This is the moving half of a cord clamp on a power plug. Heights run from the plug's centre plane toward this part, depths backward from the housing's rear wall, in millimetres.

Shut, it rests at height 2.35 on two fins, 15.2 to 27.3 from the axis; it must open by 8. Two rails on the wall guide it, 2 wide and 1.4 high, at ±20, ending at height 11. Two 4 mm thread-forming screws at ±19.3, depth 7.9, pull it in at 1.2 N m. Their tips stay at height 18.5, and they must reach two diameters deep even when it is open.

It grips cords of 25 to 29 on radius 14.6, centred 3.2 below the plane, against half of a 133 N pull. For thinner cords a liner sits there, with a central 2.4 peg, 6 long, and a 4 mm snap arm whose barb, heights 19 to 21.6, catches at depth 12.4 and is freed from behind.

Self-extinguishing. 100,000 a year.

The screws form their own thread, so the material has to be tough as well as self-extinguishing: PA6 V0, moulded along the screws. A side core forms the window for the liner's barb.

The pilot holes taper from 3.4 mm and are about 0.8 of the screw's diameter where it bites. Open by 8 mm, the jaw's face is at height 10.35 mm, which leaves the screws 8.1 mm deep, two diameters with their 0.6 mm tips. The price is that the tips stand about 1.7 mm out of the jaw when it is shut, so the holes run right through.

Grooves 2.5 mm wide at the mouth run over the rails with 0.1 to 0.25 mm of play. Fully open, only 0.65 mm of rail still guides the jaw.

The body is a half round of 25.6 mm radius, cut flat at 23 mm on both sides and 15.4 mm long. It is hollow, with end walls of 2.8 mm and a 2.2 mm rib. Their edges bite a thick cord's jacket.

The model, in CadQuery:

```python
"""Thread jaw, drawn shut. Heights are y; z = 0 is the plug's front face, so the housing's rear wall is at z = -51 and depths run from there toward -z."""

import math

import cadquery as cq

DRAFT = 0.6
PLAY = 0.2
REAR_Z = -51
FIN_T = 4.7
RAIL_X = 20
RAIL_W = 2
RAIL_L = 11
RAIL_H = 1.4
JAW_R = 25.6
JAW_T = 15.4
JAW_FLAT = 23
CLAMP_X = 19.3
CLAMP_Z = -58.9
CLAMP_D = 4
CLAMP_PILOT = 3.2
JAW_WALL = 2.8
JAW_RIB = 2.2
THREAD_HOLLOW = 17
GRIP_R = 14.6
GRIP_Y = -3.2
PEG_D = 2.6
PEG_L = 6
HOOK_W = 4
HOOK_Y = 19
HOOK_Z = 4.5
BARB_L = 2.6
JAW_FACE = cq.Plane(origin=(0, FIN_T / 2, CLAMP_Z), xDir=(1, 0, 0), normal=(0, 1, 0))


def drafted_block(width, height, length):
    """A block on the jaw's face that narrows by the draft along y."""
    inset = 2 * length * math.tan(math.radians(DRAFT))
    return (
        cq.Workplane(JAW_FACE)
        .rect(width, height)
        .workplane(offset=length)
        .rect(width - inset, height - inset)
        .loft(ruled=True)
    )


def cone(r1, r2, length, x=0):
    """A cone that stands on the jaw's face."""
    return cq.Solid.makeCone(r1, r2, length, cq.Vector(x, FIN_T / 2, CLAMP_Z), cq.Vector(0, 1, 0))


def cross_cylinder(radius, length, y=0):
    """A cylinder along z, centred on the jaw's thickness."""
    return cq.Workplane("XY", origin=(0, y, CLAMP_Z)).cylinder(length, radius)


def guide_grooves():
    groove = drafted_block(RAIL_W + 2 * PLAY + 0.1, 2 * (RAIL_H + PLAY), RAIL_L - FIN_T / 2 + PLAY)
    left = groove.translate((-RAIL_X, 0, REAR_Z - CLAMP_Z))
    right = groove.translate((RAIL_X, 0, REAR_Z - CLAMP_Z))
    return left.union(right)


def hook_window():
    """In a jaw's rear wall: the insert's barb catches here, and is pressed back through it to take the insert out."""
    return cq.Workplane("XY", origin=(0, HOOK_Y - PLAY, CLAMP_Z - HOOK_Z - JAW_R)).box(
        HOOK_W + 2 * PLAY, BARB_L + 2 * PLAY, JAW_R, centered=(True, False, False)
    )


def jaw(half_width, round_r, reach):
    """A hollow half round whose three ribs bite the cord; it is drawn from its mould along y."""
    hollow_t = JAW_T - 2 * JAW_WALL
    pocket = drafted_block(2 * reach, (hollow_t - JAW_RIB) / 2, JAW_R)
    pocket_z = (hollow_t + JAW_RIB) / 4
    growth = JAW_R * math.tan(math.radians(DRAFT))
    hollow = (
        pocket.translate((0, 0, pocket_z))
        .union(pocket.translate((0, 0, -pocket_z)))
        .cut(cone(PEG_D / 2 + 1, PEG_D / 2 + 1 + growth, JAW_R))
        .cut(cone(CLAMP_D, CLAMP_D + growth, JAW_R, -CLAMP_X))
        .cut(cone(CLAMP_D, CLAMP_D + growth, JAW_R, CLAMP_X))
        .intersect(cross_cylinder(JAW_R - JAW_WALL, JAW_T))
    )
    peg_hole = cq.Workplane(JAW_FACE).circle(PEG_D / 2).extrude(GRIP_Y + GRIP_R + PEG_L + 0.5 - FIN_T / 2)
    return (
        drafted_block(2 * half_width, JAW_T, JAW_R)
        .intersect(cross_cylinder(JAW_R, JAW_T + 1))
        .faces("<Z")
        .edges("not <Y")
        .fillet(round_r)
        .cut(hollow)
        .cut(cross_cylinder(GRIP_R, JAW_T + 1, GRIP_Y))
        .cut(peg_hole)
        .cut(cone(PEG_D / 2, PEG_D / 2 - 0.4, JAW_R - JAW_WALL - FIN_T / 2))
        .cut(hook_window())
    )


part = jaw(JAW_FLAT, 5, THREAD_HOLLOW).cut(guide_grooves())
for x in (-CLAMP_X, CLAMP_X):
    part = part.cut(cone(CLAMP_PILOT / 2 + 0.08, CLAMP_PILOT / 2 - 0.17, JAW_R - FIN_T / 2, x))

result = part
```
